One part should hold the rover's battery and speaker. Origin: mid-axle on the chassis plate's top; x left, y aft, z up.

- Pack: 76 x 17 x 28, may swell; lies across at y = 75, exits left at x = 33. Its lead leaves the far end with a 10.2 x 5.2 plug.
- Lid screw, 2.9 tapping: y = 77.5, z = 37. The lid's 12 x 7.5 oval eye, 19 above, stops it turning.
- Speaker: 50 square, holes 41 apart, back of its flange at (13, 52, 35.5), facing forward. Its magnet, 24 across, reaches 12 further aft.
- Columns, 10 across flats, on washers 12 across: (±25, 92), (-28, 57).
- Deck above, z = 61.6, should rest on it.
- Facing aft: switch (cut-out 19.2 x 12.9), plug socket, USB-C charger board 28 x 17.
- 2.9 x 9.5 screws from below, through 3 mm: (-14, 89), (25, 61).
- Leads of 2 mm must pass fore and aft.

Twenty a year.

So many interfaces in one piece, at 20 a year, point to printing. I use PETG, standing on its foot, with supports under the overhanging bay and speaker posts.

The pack lies in a sleeve with 1.5 mm walls. The mouth is 18.4 x 28.7, so it has 1.4 mm of room to swell in thickness. A 12.5 x 16 window at the far end passes the plug, and lets a finger push the pack out.

The sleeve is raised on two tunnels, 3.2 mm high, for the leads. Behind it, a bay open at the bottom drops over the left column. Its rear wall takes the switch, and the socket in a shouldered pocket. The charger sits on a ledge of the side wall, behind a window. The tower's walls rise to 61.6, where the deck rests.

Four 6 mm posts carry the speaker. An oval key 1.5 mm high enters the lid's eye with 0.3 mm of play all round. The ears are 8.5 high, because the screws reach 6.5 mm into them.

The part in CadQuery (millimetres):

```python
"""Battery case. Drawn in the robot's x and y; z = 0 is the plate's top.

The places in the list of sizes count z from the ground, 47 lower (plate_top).
"""

import cadquery as cq


def about(centre, spots):
    return [(centre[0] + x, centre[1] + y) for x, y in spots]


washers = {2: (2.2, 5, 0.3), 6: (6.4, 12, 1.6)}  # ISO 7089: bore, across, thick
washer_t = washers[6][2]
wheel_d = 65
axle_z = wheel_d / 2
case_h = 23
play = 0.2
plate_t = 3
plate_z = axle_z + case_h / 2
plate_top = plate_z + plate_t
long_nut = 20
upper_z = plate_top + washer_t + 3 * long_nut
speaker_at = (13, 52, 82.5)
speaker_fix = 41
pack_size, pack_y, pack_play = (76, 17, 28), 75, (0.5, 1.4, 0.7)  # a pouch pack, with room to swell
pack_end, pack_w, pack_wall, cheek_front, pack_rear, cheek_z, bay_x = 33, 21.4, 2, 61, 106, 54.5, -10.5
rib_w, rib_h = 5, 2
lid_t = 3
lobe_y = 77.5
lobe_z = 84
lobe_step = 19
eye_size = (12, 7.5)
eye_depth = 1.5
pilot_d, lid_boss = 2.3, (10, 7)  # for tapping screws of 2.9
sleeve_wall, tunnels, tunnel_h, push_window = 1.5, [(0.5, 12), (12, 8)], 3.2, (12.5, 16)  # each tunnel's x and width
mouth_size = (pack_size[1] + pack_play[1], pack_size[2] + pack_play[2])
pack_far, pack_z = pack_end - pack_size[0] - pack_play[0], plate_top + tunnel_h + sleeve_wall
pack_middle, sleeve_top = pack_z + mouth_size[1] / 2, pack_z + mouth_size[1] + sleeve_wall
pack_screws, ear_d, ear_h = [(-14, 89), (25, 61)], 7, 8.5
pack_top = upper_z  # the upper deck rests on the case
switch_at, socket_at = (4, pack_rear, 78), (4, pack_rear, 62)
xt30_size = (10.2, 5.2)
socket_l = 10
charger_size, charger_z, charger_window = (28, 17, 1.2), 95.5, (7.2, 13)  # the window takes a USB-C plug's body
charger_at = (bay_x + pack_wall, pack_rear - pack_wall - charger_size[0] / 2, charger_z)
usb_c = (7.3, 9, 3.2)
speaker_holes = [(sx * speaker_fix / 2, sy * speaker_fix / 2) for sx in (1, -1) for sy in (1, -1)]


def xt30(inset):
    """Section of an XT30 connector; its round side is the key."""
    width, height = (size - 2 * inset for size in xt30_size)
    return cq.Sketch().rect(width, height).vertices(">X").fillet(2.4 - inset).reset()


high, front, back, inner = pack_top - plate_top, pack_y - pack_w / 2, pack_y + pack_w / 2, pack_end - pack_wall + 0.4
sx, sy, sz = speaker_at
socket = cq.Plane((socket_at[0], pack_rear, socket_at[2] - plate_top), (1, 0, 0), (0, 1, 0))

# Sleeve of the pack, with an ear for each screw from below
case = cq.Workplane(origin=(pack_far - sleeve_wall, pack_y, 0)).box(
    pack_end - pack_far + sleeve_wall, pack_w, sleeve_top - plate_top, centered=(False, True, False)
)
case = case.union(cq.Workplane().pushPoints(pack_screws).slot2D(2 + ear_d, ear_d, 90).extrude(ear_h))

# Tower, with its cheek, and the bay round the column with its rib
case = case.union(
    cq.Workplane(origin=(bay_x, front, 0)).box(pack_end - bay_x, pack_w, high, centered=False)
)
case = case.union(
    cq.Workplane(origin=(pack_end - pack_wall, cheek_front, 0)).box(
        pack_wall, back - cheek_front, high, centered=False
    )
)
case = case.union(
    cq.Workplane(origin=(bay_x, back, cheek_z - plate_top)).box(
        pack_end - bay_x, pack_rear - back, pack_top - cheek_z, centered=False
    )
)
case = case.union(
    cq.Workplane(origin=(pack_end, pack_rear - rib_w, cheek_z - plate_top)).box(
        rib_h, rib_w, pack_top - cheek_z, centered=False
    )
)

# Posts of the speaker
posts = about((sx, sz - plate_top), speaker_holes)
case = case.union(
    cq.Workplane("XZ", origin=(0, sy, 0)).pushPoints(posts).circle(3).extrude(sy - cheek_front)
)
roots = (
    cq.Workplane("XZ", origin=(0, cheek_front, 0))
    .pushPoints(posts)
    .circle(3)
    .extrude(cheek_front - front)
    .cut(cq.Workplane(origin=(pack_end, cheek_front, 0)).box(10, front - cheek_front, high, centered=False))
)
case = case.union(roots)
case = case.cut(
    cq.Workplane("XZ", origin=(0, sy, 0)).pushPoints(posts).circle(pilot_d / 2).extrude(-9)
)

# Room for the wiring, in the bay and over the sleeve
for y, z in ((back, cheek_z), (front + pack_wall, sleeve_top)):
    case = case.cut(
        cq.Workplane(origin=(bay_x + pack_wall, y, z - plate_top)).box(
            inner - bay_x - pack_wall, pack_rear - pack_wall - y, high, centered=False
        )
    )
for x, width in tunnels:
    case = case.cut(
        cq.Workplane(origin=(x, pack_y, 0)).box(width, pack_w, tunnel_h, centered=(True, True, False))
    )

# Room of the pack, with a lead-in, and a window at its far end for the plug and for a finger to push it out
far_end = cq.Workplane(origin=(pack_far, pack_y, pack_middle - plate_top))
case = case.cut(far_end.box(pack_end - pack_far, *mouth_size, centered=(False, True, True)))
case = case.cut(far_end.box(2 * sleeve_wall, *push_window))
mouth = cq.selectors.BoxSelector(
    (pack_end - 0.1, pack_y - mouth_size[0] / 2 - 0.1, pack_z - plate_top - 0.1),
    (pack_end + 0.1, pack_y + mouth_size[0] / 2 + 0.1, pack_z - plate_top + mouth_size[1] + 0.1),
)
case = case.edges(mouth).chamfer(0.4)

# Key of the lid, and boss of its screw
key = (
    cq.Workplane("YZ", origin=(pack_end, lobe_y, lobe_z + lobe_step - plate_top))
    .ellipse(*(size / 2 - 1.5 * play for size in eye_size))
    .extrude(lid_t - eye_depth)
    .faces(">X")
    .edges()
    .chamfer(0.4)
)
case = case.union(key)
case = case.union(
    cq.Workplane(origin=(pack_end - lid_boss[0], lobe_y, sleeve_top - plate_top)).box(
        *lid_boss, lobe_z - sleeve_top + lid_boss[1] / 2, centered=(False, True, False)
    )
)
case = case.cut(
    cq.Workplane("YZ", origin=(pack_end, lobe_y, lobe_z - plate_top))
    .circle(pilot_d / 2)
    .extrude(-(lid_boss[0] - 1.5))
)

# Rear wall: rocker switch cut-out, and the pocket of the pack's socket with a shoulder behind it
case = case.cut(
    cq.Workplane(origin=(switch_at[0], pack_rear, switch_at[2] - plate_top)).box(19.2, 2 * pack_wall + 1, 12.9)
)
case = case.union(
    cq.Workplane(socket).rect(*(size + 2 * pack_wall for size in xt30_size)).extrude(-(socket_l + 1))
)
case = case.cut(cq.Workplane(socket).placeSketch(xt30(-play / 2)).extrude(-socket_l))
case = case.cut(cq.Workplane(socket).placeSketch(xt30(1)).extrude(-(socket_l + 1)))
case = case.cut(
    cq.Workplane(socket)
    .placeSketch(xt30(-play / 2 - 0.8), xt30(-play / 2).moved(cq.Location(cq.Vector(0, 0, -0.8))))
    .loft()
)

# Ledge and back stop of the charger, and its window
ledge = (
    cq.Sketch()
    .push([(-pack_wall / 2, -pack_wall / 2)])
    .rect(charger_size[0] + pack_wall, charger_size[1] + pack_wall)
    .reset()
    .push([(-play / 2, 0)])
    .rect(charger_size[0] + play, charger_size[1], mode="s")
    .reset()
)
case = case.union(
    cq.Workplane("YZ", origin=(charger_at[0], charger_at[1], charger_z - plate_top))
    .placeSketch(ledge)
    .extrude(pack_wall)
)
case = case.cut(
    cq.Workplane(
        origin=(charger_at[0] + charger_size[2] + usb_c[2] / 2, pack_rear, charger_z - plate_top)
    ).box(charger_window[0], 2 * pack_wall, charger_window[1])
)
case = case.cut(cq.Workplane().pushPoints(pack_screws).circle(pilot_d / 2).extrude(ear_h - 1))

result = case
```
